- Keep spray out from under the cover of a quadcopter's electronics.
- The cover's rim stands 0.7 mm above a flat aluminium plate, held there by screws through its sides.
- The rim's outside, from the frame centre with X forward: ends at x = 92.5 and -99; sides at y = ±62 up to x = ±39, then turned in by 18.5°. Corner radius 16, side bends 40. The wall is 1 mm thick.
- Brackets stand on the plate directly against the wall's inner face.
- The plate extends at least 2 mm beyond the rim all round.
- The cover comes off for service; the seal must stay behind on the plate.
- It sees sun at its edge, dew, and up to 35 °C. 100 a year.

The screws fix the cover's height, so the seal must fill 0.7 mm without pushing the thin rim up. Soft closed-cell foam does that: 1 mm thick, it is squeezed by 30%, and it takes up no water.

One closed ring has no joints to leak. It is laser-cut from self-adhesive sheet, which needs no die at 100 a year, and it sticks to the plate when the cover is lifted. The foam must be EPDM, with no neoprene or PVC blended in: it stands the sun, and those two give off hydrogen chloride under the laser.

The ring follows the rim. Its inner edge lies 0.9 mm inside the rim's outer face, 0.1 mm short of the brackets. A ring laid by hand can stray further than that, so it is stuck down after the brackets are screwed on, with them as its guide; then it can't get trapped under them. Outward it extends 1.4 mm past the rim. That makes it about 2.3 mm wide: enough adhesive to hold, and some room for the formed rim to wander outward and still land on foam.

The model, in CadQuery:

```python
"""Cover gasket. Stuck on the upper plate."""

import math
import cadquery as cq

KNEE = 39
SHELL_TAIL, SHELL_NOSE, SHELL_HALF, SHELL_CORNER, KNEE_R, FACET_ANGLE = 99, 92.5, 62, 16, 40, 18.5
SIDE_DRAFT = 7
SHELL_WALL = 1
GASKET_T = 1
GASKET_OUT = 1.4


def tan(degrees):
    return math.tan(math.radians(degrees))


def shell_outline(tail, nose, half, knee, corner):
    """A shell's plan, GASKET_T thick: straight flanks, four facets and square ends."""
    side = [(nose, half - tan(FACET_ANGLE) * (nose - knee)), (knee, half), (-knee, half), (-tail, half - tan(FACET_ANGLE) * (tail - knee))]
    return (
        cq.Workplane("XY")
        .polyline(side + [(x, -y) for x, y in reversed(side)])
        .close()
        .extrude(GASKET_T)
        .edges("|Z")
        .filter(lambda e: abs(abs(e.Center().x) - knee) < 0.01)
        .fillet(KNEE_R)
        .edges("|Z")
        .filter(lambda e: e.Center().x > nose - 0.01 or e.Center().x < 0.01 - tail)
        .fillet(corner)
    )


def drafted_outline(wall):
    side = wall / math.cos(math.radians(SIDE_DRAFT))
    knee = KNEE - wall * tan(FACET_ANGLE / 2)
    return shell_outline(SHELL_TAIL - wall, SHELL_NOSE - wall, SHELL_HALF - side, knee, SHELL_CORNER - wall)


result = drafted_outline(-GASKET_OUT).cut(drafted_outline(SHELL_WALL - 0.1))
```
